- Job: lower housing at the hip end of a bed-top leg exerciser; it also keeps that end from rolling on a mattress.
- Datum: x 0 at the wide end, y 0 the centreline, z 0 the bed.
- Cover: seam at z 25; plan 270 long, 274 wide at x 0, 226 at 140, 76 at the nose; screws at (100, ±78) and (195, ±48), where its bosses end at z 53 and z 43.
- Steel tie with its underside at z 6: M4 threads at (40, ±46) and (190, 0). M5 button heads hang below it at (40, ±9) and (160, ±9); M4 screw tips stand 0.2 out at (233, ±13.2) and (259, ±13.2).
- A turning 15 mm tube leaves both sides at x 246, z 25. Fixed 20 mm tubes enter at x 0, y ±115, z 25; a 12 mm socket at y -80.
- A fixed rail, 72 wide and 48 high with round sides, enters at x 0, centred on y 0, z 34.
- Four rubber feet, 20 mm across and 3 thick, glued under the floor at (20, ±85) and (220, ±42).
- Load: 220 N of leg, up to 118 mm off centre. Overall width up to 330.
- Spills and disinfectant. 1,500 a year.

The narrow nose is the difficulty: a leg leaning 118 mm off centre would roll it. I add a round hollow pad of 42 mm radius on each side, centred 92 mm out. The pads reach 134 mm, beyond the load. They are open below, so each bears on a 3 mm rim; it spreads the load only as the mattress rises into it, up to 19 mm, and meets its roof.

Pads, floor and screw towers come out as one injection moulding in flame-rated ABS with 3 mm walls. The pads bulge below the seam, so the mould's parting line drops from the seam to each pad's widest line, 6 mm above the bed. That avoids slides.

The floor's top is at z 6, where the tie lies flat on it. Holes of 11 mm clear the M5 heads, and shallow pockets clear the four screw tips. The turning tube gets half of a 24 mm opening on each side, 4.5 mm clear all round. Two 4 mm drains let spills out.

CAD program (build123d, mm):

```python
"""Hip shell. Its helpers are shared: "foot" stands for the housing at the machine's other end, and way 1 for the covers; neither is drawn here."""

import math
from functools import cache
from build123d import *

SIDES = (-1, 1)  # near, far
UP = (Align.CENTER, Align.CENTER, Align.MIN)
DOWN = (Align.CENTER, Align.CENTER, Align.MAX)
CLEAR = {3: 3.4, 4: 4.5, 5: 5.5, 6: 6.6}
WALL, SOLE_Z, SEAM_Z = 3, 3, 25
FLOOR_Z = SOLE_Z + WALL
COVER_DRAFT, SHELL_DRAFT, RIB_DRAFT = 1, 1, 1
SHELL_EDGE = 6
NOTCH_R, NOTCH_MOUTH = 20, 18
FOOT_L, FOOT_HOLLOW, FOOT_NOTCH_X = 279, 16, 131
FOOT_SIDE = ((-3, 138), (112, 165), (FOOT_L, 114))
FOOT_CORNERS = (18, 24)
HIP_X, HIP_L, HIP_NOTCH_X = 680, 270, 135
HIP_SIDE = ((0, 137), (140, 113), (HIP_L, 38))
HIP_CORNERS = (24, 18)
PAD_X, PAD_Y, PAD_R, PAD_RIM_Z, PAD_BELT_Z, PAD_TOP_Z = 215, 92, 42, 1, 6, 23
STEP_Z, STEP_X, STEP_Y, STEP_RAMP = 46, 84, 60, 50  # the raised seam of the foot housing only
FACET_AT, FACET_TOP, FACET_BLEND = (38, 116, 22.5), 39.5, 3
HIP_TOWERS = [(100, -78, 54), (100, 78, 54), (195, -48, 44), (195, 48, 44)]
TOWER_D, TOWER_BORE, TOWER_FLOOR = 12.5, 7.6, 2.5
CORD_Y = -70
SOCKET_D = 12
SOCKET_FLATS = 11
SOCKET_PAD = 20
KNEE_CORD_Y = -80
DRAIN_D = 4
HIP_DRAINS = [(85, -44), (85, 44)]
AXIS_Z = 34
RAIL_R = 24
RAIL_FLAT = 12
RAIL_PAD_W = 36
RAIL_TOP = 25
LIP_H = 3
SIDE_Y = 115
SIDE_D = 20
FOOT_TIE_X = 220
HIP_TIE_X = 720
RAIL_BOLT_Y, SHELL_BOLT_Y = 9, 46
RAIL_BOLTS_X = (FOOT_TIE_X, HIP_TIE_X, 840)
TONGUE_SHELL_X = 870
HIP_PIVOT_X = 926
YOKE_HOLE, YOKE_ARCH = 24, 15  # the axle's opening in the nose: its width, and its height over the seam
BEARING_W = 22
BEARING_GAP = 4.4
BEARING_BOLTS = 26


def place(origin, z=(0, 0, 1), x=None):
    """A frame at origin with its z, and its x if that matters, along the given ways."""
    return Plane(origin, x_dir=x, z_dir=z).location if x else Plane(origin, z_dir=z).location


def outward(side, x, y, z=0):
    """A frame at y from the middle plane on that side, with its z pointing out."""
    return place((x, side * y, z), (0, side, 0), (1, 0, 0))


def grid(centre, pitch):
    return [(centre[0] + i * pitch[0] / 2, centre[1] + j * pitch[1] / 2) for i in SIDES for j in SIDES]


FACET = Plane(FACET_AT, x_dir=(-1, -1, 0), z_dir=(-1, 1, -math.sqrt(2) * math.tan(math.radians(SHELL_DRAFT))))
STEP_INSET = (STEP_Z - SEAM_Z) * math.tan(math.radians(COVER_DRAFT))  # the foot shell is flush at its raised seam; lower down the cover's rim is a drip edge


def rounded_plan(edges, corners):
    """The face inside the edges, with each corner (x, y, radius) rounded on both sides of the middle."""
    with BuildSketch() as plan:
        add(Face(Wire(edges)))
        for x, y, radius in corners:
            fillet([v for v in plan.vertices() if abs(v.X - x) + abs(abs(v.Y) - y) < 0.1], radius)
    return plan.sketch


@cache
def housing_plan(end, notched=False, inset=0):
    """Outline of the "foot" or "hip" housing at its seam; the cover's is notched over the rail."""
    side, radii = (FOOT_SIDE, FOOT_CORNERS) if end == "foot" else (HIP_SIDE, HIP_CORNERS)
    outer, inner = (side[0], side[2]) if end == "foot" else (side[2], side[0])
    tip, way = (FOOT_NOTCH_X, 1) if end == "foot" else (HIP_NOTCH_X, -1)
    with BuildLine() as outline:
        for s in SIDES:
            ThreePointArc([(x, s * y) for x, y in side])
            if notched:
                Polyline((inner[0], s * inner[1]), (inner[0], s * NOTCH_R), (tip + way * NOTCH_R, s * NOTCH_R))
        if notched:
            ThreePointArc((tip + way * NOTCH_R, -NOTCH_R), (tip, 0), (tip + way * NOTCH_R, NOTCH_R))
        else:
            Line((inner[0], -inner[1]), inner)
        if end == "foot":
            ThreePointArc((outer[0], -outer[1]), (FOOT_HOLLOW, 0), outer)
        else:
            Line((outer[0], -outer[1]), outer)
    corners = [(*side[0], radii[0]), (*side[2], radii[1])] + [(inner[0], NOTCH_R, NOTCH_MOUTH)] * notched
    return inset_by(rounded_plan(outline.edges(), corners), inset)


def inset_by(plan, inset):
    """A smooth outline of lines and arcs, moved in by inset."""
    edges = []
    for edge in plan.edges():
        normal = lambda t: edge.tangent_at(t).cross(Vector(0, 0, 1))
        way = 1 if plan.face().is_inside(edge @ 0.5 + normal(0.5) * 0.1) else -1
        a, b, c = (edge @ t + normal(t) * way * inset for t in (0, 0.5, 1))
        edges.append(Edge.make_line(a, c) if edge.geom_type == GeomType.LINE else Edge.make_three_point_arc(a, b, c))
    return Face(Wire(edges))


def pad_plan(length, width, radius):
    with BuildSketch() as plan:
        RectangleRounded(length, width, radius)
    return plan.sketch


def drafted(plan, z0, z1, angle):
    """The plan, laid at z0 and drawn to z1 with its sides leaning in."""
    with BuildPart() as prism:
        with BuildSketch(Plane(origin=(0, 0, z0))) as start:
            add(plan)
        extrude(start.sketch, amount=z1 - z0, dir=(0, 0, 1))
        sides = prism.faces().filter_by(lambda f: abs(f.normal_at().Z) < 0.01)
        draft(sides, Plane(origin=(0, 0, z0), z_dir=(0, 0, z1 - z0)), angle)
    return prism.part


@cache
def shell_body(end, inset=0):
    """The solid form of a lower shell before its seam is cut, or of the room inside it."""
    with BuildPart() as body:
        add(drafted(housing_plan(end, False, inset + STEP_INSET * (end == "foot")), STEP_Z + 1 if end == "foot" else SEAM_Z, SOLE_Z + inset, SHELL_DRAFT))
        floor = body.faces().sort_by(Axis.Z)[0].edges()
        if inset and end == "foot":
            chamfer(floor, 0.6 * (SHELL_EDGE - inset))
        else:
            fillet(floor, SHELL_EDGE - inset)
        if end == "foot":
            with BuildSketch(FACET.offset(-inset)):
                Rectangle(200, 100)
            recess = extrude(amount=80, mode=Mode.PRIVATE)
            add(split(recess, Plane.XY.offset(FACET_TOP + inset), Keep.BOTTOM, mode=Mode.PRIVATE), mode=Mode.SUBTRACT)
            if not inset:
                fillet(body.faces().filter_by(FACET)[0].edges().filter_by(lambda e: e.center().Z < FACET_TOP - 1), FACET_BLEND)
    return body.part


@cache
def below_seam(end):
    """All that lies under the seam between cover and shell."""
    with BuildPart() as below:
        with Locations((140, 0, SEAM_Z)):
            Box(500, 500, 100, align=DOWN)
        if end == "foot":
            for z, run in ((SEAM_Z, STEP_RAMP), (STEP_Z, 0)):
                with BuildSketch(Plane.XY.offset(z)):
                    with Locations((STEP_X + run, STEP_Y - run)):
                        Rectangle(STEP_X + run + 110, 250 - STEP_Y + run, align=(Align.MAX, Align.MIN))
            loft()
    return below.part


def seam_holes(end):
    """Frames and diameters of the side tubes' holes in the seam."""
    x, way = (FOOT_L, 1) if end == "foot" else (0, -1)
    return [(place((x - way * 50, s * SIDE_Y, SEAM_Z), (way, 0, 0)), SIDE_D + 0.6) for s in SIDES]


def socket_section(play=0):
    """Two flats keep a socket from turning in its hole."""
    with BuildSketch() as section:
        Circle((SOCKET_D + play) / 2)
        Rectangle(2 * SOCKET_D, SOCKET_FLATS + play, mode=Mode.INTERSECT)
    return section.sketch


@cache
def openings(end, way):
    """What is cut from the cover (way 1) or the shell (way -1) for the rail, the tubes and the cord."""
    x0, x1 = (FOOT_NOTCH_X - 15, FOOT_L + 70) if end == "foot" else (-70, HIP_NOTCH_X + 15)
    r = RAIL_R + 0.6
    with BuildPart() as cut:
        with BuildSketch(Plane.YZ.offset(x0 if way > 0 or end == "hip" else FOOT_L - 10)):
            with Locations((0, AXIS_Z)):
                SlotCenterToCenter(2 * RAIL_FLAT, 2 * r)
                if way > 0:
                    Trapezoid(2 * (RAIL_FLAT + r) + 1, 12, 87.5, align=(Align.CENTER, Align.MAX))
                    with Locations((0, RAIL_TOP + LIP_H + 0.5)):
                        Trapezoid(RAIL_PAD_W + 1.8, 8, 87, align=(Align.CENTER, Align.MAX))
        extrude(amount=x1 - x0 if way > 0 else 80)
        for frame, d in seam_holes(end):
            with Locations(frame):
                Cylinder(d / 2, 110, align=UP)
        if end == "hip":
            with BuildSketch(*[outward(s, HIP_PIVOT_X - HIP_X, 32, SEAM_Z) for s in SIDES]):
                if way > 0:  # the cover arches over the turning tube's cranks
                    Ellipse(YOKE_HOLE / 2, YOKE_ARCH)
                else:
                    Circle(YOKE_HOLE / 2)
            extrude(amount=110)
        x, y = (FOOT_L, CORD_Y) if end == "foot" else (0, KNEE_CORD_Y)
        with BuildSketch(Plane.YZ.offset(x)):
            with Locations((y, SEAM_Z)):
                add(socket_section(0.2))
        extrude(amount=10, both=True)
    return cut.part


def cone(at, z0, z1, d, angle=RIB_DRAFT):
    """A post or core pin that is d across at its tip, z1, and widens toward its root, z0."""
    grow = abs(z1 - z0) * math.tan(math.radians(angle))
    return Solid.make_cone(d / 2 + grow, d / 2, abs(z1 - z0), Plane((*at, z0), z_dir=(0, 0, z1 - z0)))


def tower_bore(at, tower_z):
    return cone(at, SOLE_Z - 1, tower_z - 1 - TOWER_FLOOR, TOWER_BORE)


def socket_pad():
    """On the foot housing only: makes the shell flush with the cover, so that the socket's nut clamps both."""
    return drafted(Pos(FOOT_L - WALL / 2, CORD_Y) * pad_plan(WALL, SOCKET_PAD, 0.5), SEAM_Z, SEAM_Z - SOCKET_PAD / 2, SHELL_DRAFT)


def shell(end, towers, tie_x, drains):
    with BuildPart() as shell:
        add(shell_body(end))
        add(shell_body(end, WALL), mode=Mode.SUBTRACT)
        add(below_seam(end), mode=Mode.INTERSECT)
        if end == "foot":
            add(socket_pad())
            add(drafted(Pos(FOOT_L - 2 * WALL, CORD_Y) * pad_plan(2 * WALL, SOCKET_PAD - 3, 0.5), SEAM_Z, SEAM_Z - SOCKET_PAD / 2 + 1.5, SHELL_DRAFT), mode=Mode.SUBTRACT)
        add(openings(end, -1), mode=Mode.SUBTRACT)
        for *at, tower_z in towers:  # hollow towers with a seat for the cover's boss
            add(cone(at, FLOOR_Z - 1, tower_z, TOWER_D))
            add([tower_bore(at, tower_z), cone(at, tower_z, tower_z - 1, 7.3, 10)], mode=Mode.SUBTRACT)
            with Locations((*at, tower_z)):
                Cylinder(1.9, 10, mode=Mode.SUBTRACT)
        x0 = 0 if end == "foot" else HIP_X
        with Locations(*[(x - x0, s * RAIL_BOLT_Y) for x in RAIL_BOLTS_X if 0 < x - x0 < HIP_L for s in SIDES]):
            Cylinder(5.5, 2 * FLOOR_Z, mode=Mode.SUBTRACT)  # room for the heads of the rail's screws
        with Locations(*[(tie_x - x0, s * SHELL_BOLT_Y) for s in SIDES]):
            Cylinder(CLEAR[4] / 2, 2 * FLOOR_Z, mode=Mode.SUBTRACT)
        with Locations(*drains):
            Cylinder(DRAIN_D / 2, 2 * FLOOR_Z, mode=Mode.SUBTRACT)
    return shell.part


def pad_dome(side, inset=0):
    """One of the two round pads that steady the nose."""
    r, top = PAD_R - inset, PAD_TOP_Z - inset
    with BuildPart() as dome:
        with BuildSketch(Plane.XZ):
            with BuildLine():
                Polyline((0, top), (0, PAD_RIM_Z - inset), (r + (0.2 if inset else -0.2), PAD_RIM_Z - inset), (r, PAD_BELT_Z))
                Spline((r, PAD_BELT_Z), (r * 0.72, top - 6.5), (0, top), tangents=((-0.05, 1), (-1, 0)))
            make_face()
        revolve(axis=Axis.Z)
    return Pos(PAD_X, side * PAD_Y) * Rot(0, 0, side * 60) * dome.part


def over_pad(side):
    return Pos(PAD_X, side * PAD_Y) * Rot(0, 0, side * 60) * cone((0, 0), SEAM_Z + 1, PAD_BELT_Z, 2 * PAD_R)


BEARING_Y = (BEARING_GAP + BEARING_W) / 2
BEARING_SCREWS = grid((HIP_PIVOT_X, 0), (BEARING_BOLTS, 2 * BEARING_Y))

with BuildPart() as hip_shell:
    add(shell("hip", HIP_TOWERS, HIP_TIE_X, HIP_DRAINS))
    for s in SIDES:
        wall = (drafted(housing_plan("hip"), SEAM_Z, 0, -RIB_DRAFT) & over_pad(s)) - openings("hip", -1)  # leans out to the pad
        add(pad_dome(s) + wall - pad_dome(s, WALL) - drafted(housing_plan("hip", False, WALL / 2), SEAM_Z, -1, SHELL_DRAFT))
    with Locations((TONGUE_SHELL_X - HIP_X, 0)):
        Cylinder(CLEAR[4] / 2, 2 * FLOOR_Z, mode=Mode.SUBTRACT)
    for x, y in BEARING_SCREWS:  # room for the screws' tips
        add(cone((x - HIP_X, y), FLOOR_Z + 1, FLOOR_Z - 1, 5), mode=Mode.SUBTRACT)

result = hip_shell.part
```
